Design the forearm of a six-axis robot arm, a hollow link that rolls a full turn each way. Measure from the elbow axis. A 0.15 mm shim lies in each joint. The roll joint's output flange has a Ø100 socket 8.85 mm deep and a Ø119 lip whose face lies at 84.85 mm; a 4 mm dowel sits at radius 53.5. Its clamp bears square on this link's lip at 89 mm, and the joint's neck is Ø152. At the other end the wrist housing's Ø86 lip has its face at 710.5 mm, with a Ø70 socket 8 mm deep and a 3 mm dowel at radius 38, in line with the first. The clamp there is Ø110 outside, has a 20° flank on this link's side and ends at 704.8 mm. A 16.5 mm conduit passes through. Bending reaches 760 N m at the elbow and twist 433 N m. It gets splashed; 500 a year.

Every gram here hangs far out on the arm, so I want a thin hollow shell that changes diameter along its length. Sand casting in A356 on one core gives that without a costly tool; both ends are then turned.

The root starts at Ø150 to run on from the Ø152 neck. The skin draws in to Ø107 at 600 mm and ends at Ø110, flush with the wrist clamp. With a 4.5 mm wall the waist has a section modulus of about 35,600 mm³. Even the full elbow moment of 760 N m would stress it to 21 MPa, and the twist adds 6 MPa in shear.

The two ends differ. The root lip has a square flank and holds its dowel by a press fit. The tip lip slopes at 20°, so its clamp wedges the faces together, and its dowel hole is 0.03 mm loose. Pilots of Ø99.9 and Ø69.9 guide the faces with 0.1 mm of play. The bores, Ø92 and Ø63, leave ample room for the conduit.

The part in build123d (millimetres):

```python
"""Forearm."""

import functools
import math
from types import SimpleNamespace
from build123d import *

FOREARM = 795  # J3 to J5
SHIM = 0.15  # diamond-coated friction shims
FOAM_LEFT = 2 / 3  # of a foam gasket's thickness, once it is squeezed
LARGE_COUPLING = SimpleNamespace(d=146, bore=136, pilot=8, neck=163, lip=171, groove=6, face=12, edge=4.5, width=22.5, draw=1, root=2.5, gap=3.2,
                                 m=8, screw=25, grip=12, screw_r=95.5, screw_z=11, notch=14.287, dowel=6, dowel_length=16, dowel_r=77.5)
MEDIUM_COUPLING = SimpleNamespace(d=100, bore=92, pilot=8, neck=113, lip=119, groove=4, face=8, edge=3.2, width=16, draw=0.9, root=1.8, gap=2.8,
                                  m=5, screw=16, grip=7.5, screw_r=66.5, screw_z=9.5, notch=9.525, dowel=4, dowel_length=10, dowel_r=53.5)
SMALL_COUPLING = SimpleNamespace(d=70, bore=63, pilot=7, neck=81, lip=86, groove=3, face=6.5, edge=2.5, width=12.5, draw=0.8, root=1.1, gap=2.5,
                                 m=4, screw=12, grip=5.5, screw_r=48.5, screw_z=7, notch=7.938, dowel=3, dowel_length=8, dowel_r=38)
FLANK = 20
PILOT_PLAY = 0.1  # the pilot only guides the faces together: their friction holds them
SOCKET_RELIEF = 1  # between a spigot's end and its socket's floor
SPIGOT_CHAMFER = 1
SEAM_BAND = 2  # thickness of the rubber bands over the clamps
RIM_DROP, BAND_LIP = 1.5, 2.5  # the casting ends under the rim's line, and the band stands over it, round the cap's edge
CAP_GASKET = 3
ENCODER_ROOM = 8
CARRIER_LIP = 1
BOARD_SPACER = 6
HEAT_PAD_T, HEAT_PAD_LEFT = 2, 0.8  # a soft pad on the transistors' tops leads their heat into the carrier
CUP_58 = SimpleNamespace(pitch=147, wall=0.8, boss=92.8, bore=46, boss_t=5.8, depth=48, width=25, cam=110, m=14, screw=25, circle=70, plate=4,
                         web=16.5, race=160, roller=10, race_width=20.5, spacer_bore=175, nose=(45, 58, 7), nose_type="6809", grooves=(43.5, 59.5), neck_bore=40)
CUP_40 = SimpleNamespace(pitch=102, wall=0.6, boss=64, bore=32, boss_t=4, depth=34, width=17, cam=76, m=10, screw=16, circle=50, plate=3,
                         web=10, race=100, roller=6, race_width=12, spacer_bore=119, nose=(30, 42, 7), nose_type="6806", grooves=(28.8, 43.2), neck_bore=26.5)
GREASE_COVER = 1.52
SNAP_LAND = 4  # from the nose bearing to the end of its seat
JOINT_SIZES = dict(  # J2, J3, J5, J6; J1 and J4 follow from J2 and J3
    name=("Shoulder", "Elbow", "Wrist", "Hand"),
    unit=("Shoulder", "Elbow", "Wrist", "Hand"),  # names the housing, the reducer and the motor
    # housing
    neck=(212, 152, 120, 90),  # diameter at the output
    body=(224, 158, 124, 104),  # at the crease
    top=(214, 150, 120, 102),  # at the rim
    neck_z=(23, 16.5, 13, 10),
    crease_z=(90, 50, 45, 60),
    rim_z=(262, 165, 147, 139),  # on the axis
    branch=(200, 148, 110, 120),  # diameter at the branch's end
    branch_z=(140, 93, 72, 84),
    branch_x=(124, 89, 78, 98),
    flare=(0.35, 0.1, 0.1, 0),  # how much fuller than a tangent the blend leaves the branch's end
    blend_foot=(9, 1.5, 1.5, 1.5),  # the blend ends so far above the neck's end
    heavy=(True, False, False, False),  # its output stands, and its housing turns
    wall=(5.5, 4.5, 4, 4),
    rib=(9.5, 9, 10, 9),
    seat_ring=(15, 16, 14, 11),  # height of the ring that the reducer is screwed to
    deck=(12, 10.5, 10.5, 10.5),
    lead_slot=(12, 12, 8, 6),  # for the motor's leads, between centres
    lead_width=(19.05, 14.287, 14.287, 14.287),  # one pass of a 3/4 or 9/16 inch cutter
    coupling=(LARGE_COUPLING, MEDIUM_COUPLING, SMALL_COUPLING, SMALL_COUPLING),  # on the branch
    takes_tube=(False, True, True, False),  # the branch has the socket for a tube's pilot, and no pilot of its own
    socket=(LARGE_COUPLING, MEDIUM_COUPLING, SMALL_COUPLING, None),  # in the output flange
    # cap
    cap=(203, 143, 116, 98),  # diameter of its face
    cap_z=(294, 192, 170, 161),
    cap_edge=(8, 4, 4, 4),
    cap_wall=(3, 2.5, 2.5, 2.5),
    band=(23, 12, 11, 9),  # width of the cap band, on the axis
    notch_angles=((39, 85, 143, 217, 275, 321), *[(39, 143, 217, 321)] * 3),
    notch=(10, 7.5, 7.5, 7),
    post_r=(92, 64.5, 51.5, 42),
    post_m=(4, 3, 3, 3),
    post=(80, 50, 50, 50),
    # output flange
    ring=(0, 4, 2.5, 3),  # the bright ring at the seam
    output_z=(34, 25, 22, 16),  # the reducer's output face
    tube_seat=(32, 24, 20, 14),  # the cable tube's shoulder
    shim=(SHIM, SHIM, 0, 0),  # friction shim on that face
    seal=((180, 200, 10), (130, 145, 7), (100, 114, 7), (72, 84, 5)),  # lip seal: shaft, seat, width
    seal_z=(24, 17.5, 14, 12.5),
    # strain wave reducer of the high torque series: a gear set with its circular spline ground and drilled to order, or a closed hollow unit
    cup=(CUP_58, CUP_40, None, None),
    gear=(58, 40, 25, 17),
    ratio=(160, 160, 100, 100),
    rated=(969, 382, 87, 31),  # running without end at 2000 rpm
    peak=(1800, 760, 204, 70),  # repeated, at each start and stop; at J2 and J3 the driver sets the limit, and the gears bear 2392 and 841
    gear_grams=((2320, 420, 2100), (860, 150, 700), (1150, 400, 190), (560, 190, 110)),
    flange=(198, 142, 110, 80),
    flange_t=(84, 54.5, 9, 7),  # seat to the screws' heads
    flange_circle=(185, 129, 102, 74),
    flange_screws=(24, 16, 12, 12),
    flange_m=(6, 6, 4, 3),
    flange_screw=(100, 65, 16, 12),
    gear_body=(160, 115, 90, 64),  # the bore behind the seat
    gear_front=(None, None, 21, 20),  # output face to seat; that of a gear set follows from its sizes
    gear_back=(3, 2.5, 27.5, 28.5),  # seat to the body's end
    gear_length=(97, 66.5, 55.5, 56.5),
    gear_bore=(52, 36, 29, 19),
    gear_shaft=(None, None, 35, 24),
    output=(159, 99, 76, 54),
    output_circle=(120, 80, 57, 40),
    output_m=(8, 5, 4, 3),
    output_screw=(20, 12, 10, 10),
    output_grip=(9, 5, 4.5, 5.5),  # flange under these screws' heads
    input_end=(70, 54, 42, 34),  # that of J6 is ordered 2 over its catalogue size, with M2.5 on a wider circle
    input_pilot=(3, 2, 3, 3),  # how far the motor shaft reaches over that end
    input_circle=(61, 45, 35.5, 28),
    input_m=(4, 4, 3, 2.5),
    input_screw=(60, 30, 20, 20),
    input_grip=(54, 25, 15.5, 15.5),  # motor shaft under these screws' heads
    # frameless motor on catalogue laminations, stacked and wound to order
    stator=(136, 110, 85, 60),
    stack=(50, 20, 13, 10),
    winding=(6.5, 6, 5.5, 4.5),  # each end winding's height
    stator_rim=(2.8, 2.5, 2.2, 1.8),
    stator_bore=(94, 79, 63, 43),
    rotor_bore=(72, 62, 51, 33),
    slots=(24, 24, 18, 18),
    poles=(28, 28, 20, 20),
    motor_torque=(10, 4.1, 1.4, 0.5),  # lasting; 2.8 times as much for seconds
    motor_rpm=(3300, 4400, 4500, 4800),  # without load, at 48 V; the joints' top speeds take four fifths of it
    motor_grams=((2500, 1120), (790, 320), (335, 120), (140, 55)),
    # motor shaft, brake, encoders and cable tube
    bearing=("6810", "6807", "6805", "6804"),
    journal=(50, 35, 25, 20),
    bearing_seat=(65, 47, 37, 32),
    shaft_bore=(40, 27, 19, 16),
    hub=(49, 34, 24, 19.5),
    hub_flats=(46, 32, 22.5, 18.5),
    shaft_end=(45, 31, 22, 18),
    brake=(120, 96, 56, 56),
    brake_t=(28, 13, 13, 13),
    brake_circle=(110, 88, 49, 49),
    brake_m=(4, 3, 3, 3),
    brake_screw=(35, 20, 20, 20),
    brake_torque=(12, 4.5, 0.9, 0.5),
    brake_grams=((1500, 180), (480, 65), (160, 22), (165, 20)),
    tube=(38.1, 25.4, 17.462, 14.287),  # drawn tube in inch sizes
    tube_wall=(3, 2.2, 1.7, 1.3),
    tube_ease=(1, 0.7, 0.5, 0.3),
    tube_end=(36, 24, 16.5, 13.5),
    press=(0.08, 0.06, 0.05, 0.045),  # of that end in the output flange, which is warmed for it
    reader=(72, 57, 52, 52),  # the encoder's board, which lies in a recess of the carrier
    guide=((45, 55, 6), (30, 37, 4), (25, 32, 4), (25, 32, 4)),  # bearing between the output's ring and the carrier: bore, outside, width
    guide_type=("6709", "6706", "6705", "6705"),
    pillar_d=(11.112, 11.112, 7.938, 7.938),
    pillar_m=(4, 4, 3, 3),
    # drive board
    board_r=(67, 55, 32, 32),  # circle of the board's outer screws
    board_angles=((30, 150, 210, 330), *[(30, 330)] * 3),
    bundle=(10, 7.5, 5, 5),  # bore of the grommet in the board
    poles_in=(6, 6, 4, 4),  # contacts for each side of the supply
    poles_out=(6, 4, 2, 2),
    bus_amps=(40, 20, 6.3, 6.3),  # that the board passes on, and the fuse that guards it
    phases=("UUUUVVVVWWWW", "UUVVWW", "UVW", "UVW"),  # on the motor's terminals
    phase_gauge=(14, 14, 16, 20),
    lead_angles=((223, 137), (205, 155), (205, 153), (205, 153)),  # where the brake's and the thermistor's leads come up
    terminals_x=(-60, -45, -31, -31),  # the motor's
    supply_in=((4, 54, 270), (25, 0, 0), (20, 0, 0), (20, 0, 0)),  # a socket's x and y, and the way that its mouth looks
    supply_out=((54, 0, 0), (3, -38, 90), (9, -12.8, 180), (9, -12.8, 180)),
    link=((25, -35, 180), (22, 30, 0), (5, 19, 0), (5, 19, 0)),  # x, y and turn of the middle between the signals' two sockets
    bridge_x=(-38, -27, -18.5, -18.5),  # the row of transistors, under the board
    transistor=(2.3, 1, 1, 1),  # their height
    heat_pad=((12, 68), (7, 40), (5, 28), (5, 28)),
)


def joint_size(column, **changes):
    """One column of JOINT_SIZES, with the heights that follow from it."""
    j = type("JointSize", (), {name: values[column] for name, values in JOINT_SIZES.items()} | changes)
    if j.cup:
        j.cup_z = j.output_z + j.cup.web
        j.spline_z = j.cup_z + j.cup.depth
        j.cover_z = j.spline_z + j.cup.width
        j.nose_z = j.spline_z + SNAP_LAND
        j.nose_top = j.nose_z + j.cup.nose[2]
    j.mouth = j.flange + (0 if j.cup else 1)  # the housing's bore, which centres a gear set and its bearing, and clears a unit
    j.seat_z = j.cover_z + GREASE_COVER if j.cup else j.output_z + j.gear_front
    j.input_z = j.output_z - 1 + j.gear_length
    j.rotor_z = j.input_z + 2
    j.stack_z = j.rotor_z + 2
    j.rotor_top = j.stack_z + j.stack + 2
    j.shaft_face = j.input_z + j.input_grip
    j.bearing_z = j.stack_z + j.stack + j.winding + (1.5 if j.heavy else 2)
    j.deck_z = j.bearing_z + j.deck
    j.brake_top = j.deck_z + j.brake_t
    j.reader_z = j.brake_top + ENCODER_ROOM
    j.carrier_z, j.guide_z = j.reader_z + 0.5, j.reader_z + 2
    j.carrier_top = j.guide_z + j.guide[2] + CARRIER_LIP
    j.board_z = j.carrier_top + BOARD_SPACER
    j.pad_z = j.board_z - j.transistor - HEAT_PAD_LEFT * HEAT_PAD_T
    j.pillar_r, j.pillar = round(j.brake + j.pillar_d) / 2 + 1, j.carrier_z - j.deck_z
    j.cut_z = j.rim_z - RIM_DROP
    j.lip_z, j.edge_z = j.cut_z + BAND_LIP, j.cut_z + FOAM_LEFT * CAP_GASKET
    j.notch_z = j.deck_z + j.post + j.cap_wall
    j.web_z = j.socket.face + j.socket.pilot + SOCKET_RELIEF if j.socket else -MODULE_PILOT  # the output flange's outer face
    j.tube_bore = j.tube - 2 * j.tube_wall
    j.band_r = j.neck / 2 - SEAM_BAND  # the clamp, or at J6 the output flange, under its band
    j.tube_z = j.tube_seat - math.ceil(j.tube_end / 2)
    return j


FOREARM_SKIN = ((75, 93), (64, 255), (56, 445), (53.5, 600), (55, 704.5))
FOREARM_WALL = 4.5
MODULE_PILOT = 3
LARGE, MEDIUM, SMALL, MINI = map(joint_size, range(4))


def tan(angle):
    return math.tan(math.radians(angle))


def section(*corners):
    """A half section to revolve. Corners are (r, z) or (r, z, fillet); a list of (r, z) is a smooth curve."""
    with BuildSketch(mode=Mode.PRIVATE) as sketch:
        with BuildLine():
            ends = [(c[0], c[-1]) if isinstance(c, list) else (c[:2], c[:2]) for c in corners]
            for corner, (_, end), (start, _) in zip(corners, ends, ends[1:] + ends[:1]):
                if isinstance(corner, list):
                    Spline(corner)
                if math.dist(end, start) > 1e-6:
                    Line(end, start)
        make_face()
        for r, z, radius in (c for c in corners if isinstance(c, tuple) and len(c) == 3):
            fillet(sketch.vertices().sort_by_distance((r, z, 0))[0], radius)
    return Plane.XZ * sketch.sketch


@functools.cache
def stepped_hole(*steps):
    """What a hole takes away below its mouth: steps of (diameter, depth)."""
    tops = [0] + [depth for _, depth in steps]
    with BuildPart() as hole:
        revolve(section((0, 0), *[(d / 2, -z) for (d, depth), top in zip(steps, tops) for z in (top, depth)], (0, -tops[-1])), Axis.Z)
    return hole.part


def reamed_hole(d, depth):
    return stepped_hole((d, depth), (round(d - 0.2, 1), depth + 0.6))


def dowel_depth(c):
    return c.dowel_length / 2 + 0.5


def dowel_socket(c):
    return Pos(c.dowel_r, 0, c.face + SHIM) * Rot(180, 0, 0)


def dowel_hole(c, place, loose=False):
    """The dowel is pressed into the flat lip, and slips into the sloping one."""
    return place * dowel_socket(c) * reamed_hole(c.dowel + 0.03, dowel_depth(c)) if loose else place * Pos(c.dowel_r, 0, c.face) * reamed_hole(c.dowel, c.dowel_length / 2)


def flank(c, r):
    return r, c.face + c.edge + (c.lip / 2 - r) * tan(FLANK)


def flat_lip(c):
    """(r, z) from the seam to the face."""
    return [(c.neck / 2, 0), (c.neck / 2, c.groove), (c.lip / 2, c.groove), (c.lip / 2, c.face)]


def sloping_lip(c):
    """(r, z) from the face to the shoulder beyond the clamp."""
    return [(c.lip / 2, c.face + SHIM), flank(c, c.lip / 2), flank(c, c.neck / 2), (c.neck / 2, c.width)]


def spigot_outline(c, way=1):
    """(r, z) from the face to the end of the pilot, which stands up or down the coupling's z."""
    r = (c.d - PILOT_PLAY) / 2
    return [(r, c.face + SHIM * (way < 0)), (r, c.face + way * (c.pilot - SPIGOT_CHAMFER)), (r - SPIGOT_CHAMFER, c.face + way * c.pilot)]


def tube_tip(c, end):
    """(r, z) of a tube's far end, whose seam lies at z = end: from the clamp's neck over lip and pilot to the bore."""
    tip = [(r, end - z) for r, z in sloping_lip(c)[::-1] + spigot_outline(c, -1)]
    return tip + [(c.bore / 2, tip[-1][1])]


def tube_throat(c, shoulder, wall, way):
    """(r, z) of the inside behind a tube's shoulder, from the bore out to the wall."""
    r, z = shoulder
    return [(c.bore / 2, z + way * 1.2 * wall), (r - wall - 1, z + way * 2.6 * wall)]


def tube_room(skin, wall, root, c):
    """(r, z) of a tube's cored inside: at its root, along its wall, and at its far end."""
    curve = Edge.make_spline([Vector(r - wall, z) for r, z in skin])
    return root, [(p.X, p.Y) for p in (curve @ t for t in (0.05, 0.2, 0.35, 0.5, 0.65, 0.8, 0.95))], tube_throat(c, skin[-1], wall, -1)[::-1]


FOREARM_END = FOREARM - SMALL.branch_x
FOREARM_ROOM = tube_room(FOREARM_SKIN, FOREARM_WALL, tube_throat(MEDIUM_COUPLING, FOREARM_SKIN[0], FOREARM_WALL, 1), SMALL_COUPLING)


def tube_coupling(z):
    """The coupling at a tube's end: z toward the root, the dowel at -y."""
    return Location(Plane((0, 0, z), x_dir=(0, -1, 0), z_dir=(0, 0, -1)))


c, z = MEDIUM_COUPLING, MEDIUM.branch_z
root, inside, throat = FOREARM_ROOM
with BuildPart() as arm:
    revolve(section((c.bore / 2, z - c.face - c.pilot), *[(r, z - h) for r, h in flat_lip(c) + spigot_outline(c)][::-1], list(FOREARM_SKIN),
                    *tube_tip(SMALL_COUPLING, FOREARM_END), *throat[::-1], inside[::-1], *root[::-1]), Axis.Z)
    add([dowel_hole(c, tube_coupling(z)), dowel_hole(SMALL_COUPLING, tube_coupling(FOREARM_END), loose=True)], mode=Mode.SUBTRACT)

result = arm.part
```
